- Drive screw of a hand-operated laboratory jack. Turning it clockwise draws two crossbars together.
- Datum: its middle. The crossbars are 20 mm thick, hardened stainless, tapped M8 × 1.25: right-hand at the rear, left-hand at the front. Their axes travel from 70.5 to 32 mm each side.
- At 32 mm the screw must stop both bars on the 90° countersinks, 11 mm wide, in their mouths.
- Both bars go on before the knob; their thread core is 6.65 mm.
- Closed, 7 mm rods cross above and below the middle, their surfaces 4.7 mm from the axis. The rear end must stay inside its bar, whose outer face is then at 80.5 mm.
- The knob's brass insert has a 6 mm bore, 14 mm long, and a 90° mouth of 7.6 mm that must seat 116.5 mm ahead of the datum.
- Load: 8.07 kN tension at rest; 3.0 N m while turning under 2.14 kN.
- Greased, washed, regreased. 2,000 needed yearly.

Stainless running in hard stainless can gall, so I make the screw the soft partner: cold-drawn 303, which also turns and threads cleanly. Each half is turned and threaded against a tailstock.

The middle is plain, 8.5 mm in diameter and 46.5 mm long, and clears the rods by 0.45 mm. Its 45° ends seat in the countersinks when the bars reach 32 mm, so the stop is a cone and not a thread run-out. Beyond each cone a 2 mm relief of 6.4 mm diameter lets the threading tool out. This is the weakest section: 8.07 kN on 32.2 mm² is 250 MPa, against about 400 MPa yield.

The rear thread ends at 78 mm, inside its bar when closed, with about 15 mm still engaged. The front one runs to 117 mm, where its 0.7 mm chamfer seats the insert's mouth. The 6.03 mm spigot beyond is 12 mm long and knurled for the press fit. It is thinner than the bars' thread core, so the front bar passes over it.

The part in build123d (millimetres):

```python
"""Spindle."""

from build123d import *

CHAMFER = 0.5
SPINDLE_D = 8
MIDDLE_D, MIDDLE_LENGTH = 8.5, 46.5  # plain; its coned ends stop the crossbars in place of the threads' run-outs
RELIEF_D, RELIEF_WIDTH = 6.4, 2  # for the threading tool
CONE = (MIDDLE_D - RELIEF_D) / 2
THREAD_CHAMFER = 0.7
SPINDLE_REAR = 78
SPINDLE_FRONT = 117
SPIGOT_D, SPIGOT_LENGTH = 6.03, 12  # knurled and pressed into the knob's insert
THREAD_START = MIDDLE_LENGTH / 2 + CONE + RELIEF_WIDTH
ON_FLOOR = (Align.CENTER, Align.CENTER, Align.MIN)

with BuildPart() as spindle:
    with Locations((0, 0, -SPINDLE_REAR)):
        Cylinder(SPINDLE_D / 2, SPINDLE_REAR + SPINDLE_FRONT, align=ON_FLOOR)
    Cylinder(SPINDLE_D, 2 * THREAD_START, mode=Mode.SUBTRACT)
    chamfer(spindle.edges().filter_by(GeomType.CIRCLE), THREAD_CHAMFER)
    Cylinder(RELIEF_D / 2, 2 * THREAD_START)
    with BuildSketch(Plane.XZ):
        Polygon((0, -MIDDLE_LENGTH / 2 - MIDDLE_D / 2), (MIDDLE_D / 2, -MIDDLE_LENGTH / 2),
                (MIDDLE_D / 2, MIDDLE_LENGTH / 2), (0, MIDDLE_LENGTH / 2 + MIDDLE_D / 2), align=None)
    revolve(axis=Axis.Z)
    with Locations((0, 0, SPINDLE_FRONT)):
        Cylinder(SPIGOT_D / 2, SPIGOT_LENGTH, align=ON_FLOOR)
    chamfer(spindle.edges().sort_by(Axis.Z)[-1], CHAMFER)

result = spindle.part
```
